Please design the threaded cup that holds the drive-side bearing of a bicycle's cranks in the frame. Distances are from the frame's middle, outward.

The frame's shell ends at 34 mm. Its thread is 1.37 in x 24 (34.8 mm), left-hand, with crests at about 33.6 mm. The cup must seat on that face, because it sets the chain line. The bearing, 31 mm in diameter, lies from 19 to 29 mm; its seal fills the outer face to 27 mm diameter. The cup stops the bearing from moving outward. A 31 mm tube butts against the bearing's inner face at 19 mm and needs centring. A 17 mm spindle turns through the middle, and the crank's boss starts at 44.5 mm.

It is tightened to 45 N m with the 20-spline tool (29 to 31.8 mm) and carries up to 6.1 kN radially, in rain and road salt. Yearly need: 200,000.

Only a thin wall fits between a 31 mm bearing and a 34.8 mm thread, so the cup is steel. C10C cold forges well, tool splines included; the thread is cut and the seat bored last. Zinc with a black passivation protects it.

A 39 mm flange, 2.5 mm thick, seats on the shell. Under it a 33.4 mm neck passes the crests of the shell's thread, so the flange can reach the face. The splines are 6 mm deep and open to the outside. Inside the neck they leave a wall of only 0.8 mm.

The bearing sits in a 30.99 mm bore, a light press. It stops against a 1.5 mm web with a 28 mm hole, which touches the outer ring and clears the seal. The cup reaches inward to 16 mm, where a 31.2 mm mouth, chamfered to lead in, centres the tube.

The part in CadQuery (millimetres):

```python
"""Right cup."""

import math

import cadquery as cq

SHELL_W = 68
CUP_D = 34.8
CUP_END = 16
CUP_CHAMFER = 0.8
FLANGE_T = 2.5
RIGHT_FLANGE_D = 39
RIGHT_FLANGE = SHELL_W / 2
NECK_D, NECK_L, NECK_RAMP = 33.4, 4, 1.5  # under the flange; it passes the crests of the shell's thread
TOOL_SPLINES, TOOL_MAJOR, TOOL_MINOR = 20, 31.8, 29  # 20-spline bottom bracket tool
CUP_HOLE, CUP_WEB, CUP_MOUTH, CUP_LEAD = 28, 1.5, 31.2, 0.4
RIGHT_SEAT = 30.99
BEARING_W = 10
BEARING_Z = 19


def tool_splines():
    """The corners of the socket that the tool fits."""
    pitch = math.radians(360 / TOOL_SPLINES)
    corners = ((TOOL_MINOR, -0.32), (TOOL_MAJOR, -0.22), (TOOL_MAJOR, 0.22), (TOOL_MINOR, 0.32))
    return [(d / 2 * math.cos(pitch * (k + part)), d / 2 * math.sin(pitch * (k + part)))
            for k in range(TOOL_SPLINES) for d, part in corners]


flange = RIGHT_FLANGE
flange_d = RIGHT_FLANGE_D
seat_d = RIGHT_SEAT

step, face = BEARING_Z + BEARING_W, flange + FLANGE_T
body = (
    cq.Workplane("XZ")
    .polyline([
        (CUP_MOUTH / 2 + CUP_LEAD, CUP_END), (CUP_D / 2 - CUP_CHAMFER, CUP_END), (CUP_D / 2, CUP_END + CUP_CHAMFER),
        (CUP_D / 2, flange - NECK_L - NECK_RAMP), (NECK_D / 2, flange - NECK_L), (NECK_D / 2, flange),
        (flange_d / 2, flange), (flange_d / 2, face - 0.5), (flange_d / 2 - 0.5, face), (CUP_HOLE / 2, face),
        (CUP_HOLE / 2, step), (seat_d / 2, step), (seat_d / 2, BEARING_Z + 0.5), (CUP_MOUTH / 2, BEARING_Z),
        (CUP_MOUTH / 2, CUP_END + CUP_LEAD),
    ])
    .close()
    .revolve(360, (0, 0, 0), (0, 1, 0))
)
socket = (
    cq.Workplane("XY", origin=(0, 0, step + CUP_WEB))
    .polyline(tool_splines())
    .close()
    .extrude(face - step - CUP_WEB)
)

result = body.cut(socket)
```
